Two rectangular frames make up a cart's lift, one fixed and one moving. This is the short side for both; each frame has two, so 240 a year.

The long sides are 50 mm square tubes whose outer faces are 490 mm apart. All four sides must be flush above and below, and the corners welded shut with no open tube end. The frames are powder coated after welding.

Worst load: in the moving frame, a beam 130 mm wide crosses the bar 60 mm from its middle and presses down with 10 kN. The long sides support the bar's ends, 440 mm apart between centres.

Square tube of 50 x 50 x 4 in S355 matches the long sides and stays flush. Both ends are sawn at 45°, so the outer edge is 490 long and the inner one 390. The mitres close every corner without caps.

Taken as a simple beam, 10 kN at 160 mm from one support and 280 from the other gives 1.02 kNm. The tube's section modulus is about 9.8 cm³, so the stress is some 104 MPa, under a third of S355's yield.

Welding seals the tube, and heat in the coating oven would raise its pressure. A 5 mm vent in the underside, 122.5 mm from the middle, lets it breathe.

CAD program (CadQuery, mm):

```python
"""End bar."""

import cadquery as cq

VENT_D = 5  # vent in each closed tube
TUBE_R = 6
TIER_W = 490
BAR = 50
BAR_WALL = 4


def tube(length, width, height, wall, radius=TUBE_R):
    """Hollow section along x."""
    outer = cq.Workplane("XY").box(length, width, height).edges("|X").fillet(radius)
    inner = (
        cq.Workplane("XY")
        .box(length, width - 2 * wall, height - 2 * wall)
        .edges("|X")
        .fillet(radius - wall)
    )
    return outer.cut(inner)


length = TIER_W
x = length / 2 + 1
y = BAR / 2 + 1

mitres = (
    cq.Workplane("XY")
    .polyline([(-x, -y), (x, -y), (x - 2 * y, y), (-x + 2 * y, y)])
    .close()
    .extrude(BAR, both=True)
)
vent = (
    cq.Workplane("XY", origin=(length / 4, 0, -BAR / 2))
    .circle(VENT_D / 2)
    .extrude(2 * BAR_WALL)
)

result = tube(length, BAR, BAR, BAR_WALL).intersect(mitres).cut(vent)
```
